A guard frame on a forestry machine has a lengthwise steel tube, 70 mm outside and 10 thick, whose open rear end lies flush with the rear face of an upright 70 x 70 x 4 post. The post stands right below the tube: its top is 38 mm under the tube's axis and its foot 310 under it. Tube and post don't touch. The hood's post is bolted flat against one side of this post, up to 170 mm above its foot, and stands 5 mm further back. Join them and keep rain out of the tube. A rope pull of 13.9 kN on the frame reaches this corner as an estimated 3.8 kN sideways at the tube's axis. One per machine, 100 a year, outdoors.

Both rear faces lie in one plane, so a single flat plate can join tube and post and close the tube as well. It is laser cut from 9.53 mm S355 and welded on, then painted with the frame.

The plate is 354 mm high. Round the tube it stands 5 to 9 mm proud, which gives a ledge for the fillet weld, and its upper corners have 40 mm radii to follow the tube. Right under the tube the post leaves only 3 mm. So the plate is welded to the tube first, all round, with a bead of less than 3 mm there, and the post is fitted after that. Downward it narrows to 60 mm, so over most of the post's height the weld lies in the groove at the post's rounded corners. This also keeps the plate 2.5 to 5 mm clear of the hood's post; on that side the weld mustn't stand out past the post's face. It runs to the post's foot, which gives a long seam.

The critical place is the gap at the post's top, where the plate is 76 mm wide. There 3.8 kN x 38 mm = 144 N m meets a section modulus of 9,170 mm³: 16 MPa.

The model, in CadQuery:

```python
"""Guard end plate, drawn flat: x points to the machine's right from its middle, y up from the ground.

The tube's axis is at (-350, 1330). The face at z = 0 lies against tube and post, and z points to the rear.
"""

import cadquery as cq

T10 = 9.53
GUARD_X = -350
GUARD_Z = 1330
GUARD_POST_Z = (1020, 1292)

result = (
    cq.Workplane("XY")
    .polyline([
        (GUARD_X - 30, GUARD_POST_Z[0]), (GUARD_X + 30, GUARD_POST_Z[0]), (GUARD_X + 33, 1210),
        (GUARD_X + 43, GUARD_Z + 44), (GUARD_X - 43, GUARD_Z + 44), (GUARD_X - 33, 1210),
    ])
    .close()
    .extrude(T10)
    .edges("|Z").edges("<Y").fillet(10)
    .edges("|Z").edges(">Y").fillet(40)
)
```
